Bars are pushed endwise along a shelf until they butt against this stop, with about 100 N by hand. For the next side of the stirrup it must swing over out of the way, so that the bar can pass, and stay there by its own weight. It turns on an M10 bolt that lies along the bar's direction, 33 mm above the shelf and 17.5 mm in front of the rear edge of the shelf's top face. Bars of 4 to 20 mm lie on the shelf between 17 and 37 mm in front of that axis. A fixed post backs the stop up, 14 mm to each side of the axis and 64 mm high. The place is dusty, and the worker may wear gloves. 800 a year.

A flat flag does both jobs. I cut it by laser from 5 mm S235, with a 10.3 mm hole for the bolt and 2 mm corner radii.

Down, its lower edge lies on the shelf from 16 to 56 mm in front of the axis, so even a 4 mm bar meets it. The thinnest bar strikes about 21 mm outside the post: 100 N × 21 mm over a section 59 mm high and 5 mm thick is about 9 MPa.

To flip it, the worker swings it up and back through 198°, until its former top edge rests on the shelf's rear edge. Most of its weight is then behind the bolt and holds it there. Two places decide the outline. Under the bolt the lower edge rises by about 2 mm, so it clears the shelf as it turns. The rear upper corner is cut back so that, flipped, it stays just behind a 20 mm bar.

The model, in CadQuery:

```python
"""Flip stop. The bar butts against x = 0, and presses it on its post.
The shelf's top is z = 0; y runs to the rear, from a line 62 in front of the bolt's axis."""

import cadquery as cq

SLOT_Y = 62
STOP_T = 5
FLAG_TOP = 59
FLAG_PIVOT_Z = 33
FLAG = [(6, 0), (46, 0), (66, 2), (80, 36), (70, FLAG_TOP), (19, FLAG_TOP)]


part = (
    cq.Workplane("YZ")
    .polyline(FLAG)
    .close()
    .extrude(STOP_T)
    .edges("|X")
    .fillet(2)
    .pushPoints([(SLOT_Y, FLAG_PIVOT_Z)])
    .circle(10.3 / 2)
    .cutBlind(STOP_T)
)

result = part
```
